Stub axle for a drone's main wheel, bolted to the outer face of a landing-gear leg. That face is the datum, outward positive.

The leg is 5 mm thick with a 5.2 mm hole, and an M5 lock nut goes on behind it. The wheel hub is 28 mm wide and has a 686 ball bearing (6 x 13 x 5) flush with each side. Only the inner rings, 8.2 mm outside, may be touched. The tyre is 32 mm wide and must clear the leg by at least 4 mm. A second M5 lock nut keeps the wheel on, and the wheel must still spin freely when that nut is tight.

A 3 g landing puts 244 N on the middle of the wheel. Grass, dew and dust are normal. 120 a year.

But for two flats, every surface is round about one axis, so the axle is turned from both ends and the flats are milled. Stainless 303 cuts well and needs no coating against dew.

A collar 7 mm long spaces the wheel. The tyre stands 2 mm proud of the hub, so 5 mm are left to the leg. At the leg the collar is 12 mm across, to resist tipping: 244 N x 21 mm over its 6 mm radius puts 854 N in the stud, or 75 MPa in the 3.8 mm thread relief, apart from the nut's preload. At the wheel it narrows to 8 mm and touches only the inner ring.

The journal is 5.98 mm, a sliding fit in the bearings. Where it meets the collar, 244 x 14 mm gives 163 MPa, against a yield of about 240.

It is 28.1 mm long, 0.1 more than the hub. The outer nut tightens on its shoulder and leaves the wheel that much play. Both ends are M5.

On an axle that is round all over, nothing holds it while a lock nut is turned, and undoing the wheel's nut can loosen the one behind the leg. So the collar has two milled flats 10 mm apart, from 1 to 5 mm off the leg, for a spanner up to 3 mm thick, which leaves 1 mm to the tyre. The rim against the leg stays 12 mm across, but beside the flats it is only 1 mm thick. If just the 10 mm between them bears, 244 N x 21 mm over 5 mm puts 1025 N in the stud, or 90 MPa, which it also stands.

The model, in CadQuery:

```python
"""Main axle."""

import cadquery as cq

HUB_W = 28
WHEEL_BEARING = (6, 13, 5)  # ball bearing 686
AXLE_COLLAR = 7
FLATS, FLATS_FROM = 10, 1  # two spanner flats on the collar: distance across them, and the rim left against the leg
AXLE_END, JOURNAL_R = AXLE_COLLAR + HUB_W + 0.1, (WHEEL_BEARING[0] - 0.02) / 2
MAIN_AXLE = [(1.9, -13), (2.5, -12.4), (2.5, -1.6), (1.9, -1.6), (1.9, 0), (6, 0), (6, AXLE_COLLAR - 3), (4, AXLE_COLLAR - 1), (4, AXLE_COLLAR), (JOURNAL_R, AXLE_COLLAR),
             (JOURNAL_R, AXLE_END), (1.9, AXLE_END), (1.9, AXLE_END + 1.6), (2.5, AXLE_END + 1.6), (2.5, AXLE_END + 11.4), (1.9, AXLE_END + 12)]  # M5 at both ends
profile = [(0, MAIN_AXLE[0][1]), *MAIN_AXLE, (0, MAIN_AXLE[-1][1])]

axle = cq.Workplane("XZ").polyline(profile).close().revolve(360, (0, 0, 0), (0, 1, 0))

flats = (  # the flats run out on the collar's taper
    cq.Workplane("XY")
    .workplane(offset=FLATS_FROM)
    .pushPoints([(0, way * FLATS) for way in (1, -1)])
    .rect(20, FLATS)
    .extrude(AXLE_COLLAR - FLATS_FROM)
)

result = axle.cut(flats)
```
